A blue line is wanted round the touch screen of a benchtop instrument, to cover the joint between the white front frame and the dark bezel. Heights are from the frame's face, in mm.

- The frame has a recess 2 deep, 316.4 wide and 184.4 high in the middle. Top and bottom bow at radius 1,600; corners have radius 24.2.
- The bezel sits centred in it, its edge 6.4 inside the recess's edge all round. Its underside is 0.8 below the face and its front 1.7 above. It goes in after the ring and is pulled down from behind.
- No fixings may show, and the ring must not lift when it is wiped with a cloth and 70% ethanol.
- Frame and bezel are PC-ABS and warm up with the instrument.
- Yearly need: 3,000. Any mould must open in one straight pull.

The bezel is pulled down anyway, so it can hold the ring as well. A lip 4 mm wide and 1.2 mm thick runs round the inside of the ring. It fills the height between the recess's floor and the bezel's underside, and 3.8 mm of it lies under the bezel. The ring needs no screws or glue of its own.

The visible band is 6 mm wide, which leaves 0.2 mm to the frame and 0.2 mm to the bezel. It is 3 mm high and stands 1 mm above the frame. Both upper edges are rounded at 1.7 mm, so that a cloth slides over them.

It is injection moulded in PC-ABS V0, coloured right through. As the same kind of plastic as its neighbours it grows with them, and the narrow gaps stay even. The back is one flat plane and the lip lies in it, so the mould parts there and opens in one pull.

The model, in build123d:

```python
"""Trim ring."""

from build123d import *

RING_X, RING_Y, RING_BOW, RING_R, RING_W, LEDGE = 158, 92, 1600, 24, 6, 2
BEZEL_BACK = -0.8
SIDES = (-1, 1)


def barrel(inset):
    """The trim ring's outline, with bowed top and bottom."""
    with BuildSketch() as s:
        Rectangle(2 * (RING_X - inset), 3 * RING_Y)
        for side in SIDES:
            with Locations((0, side * (RING_Y - RING_BOW))):
                Circle(RING_BOW - inset, mode=Mode.INTERSECT)
        fillet(s.vertices(), RING_R - inset)
    return s.sketch


with BuildPart() as p:
    extrude(Pos(0, 0, -LEDGE) * (barrel(0) - barrel(RING_W)), 3)
    fillet(p.faces().sort_by(Axis.Z)[-1].edges(), 1.7)
    extrude(Pos(0, 0, -LEDGE) * (barrel(RING_W) - barrel(RING_W + 4)), LEDGE + BEZEL_BACK)  # lip under the bezel

result = p.part
```
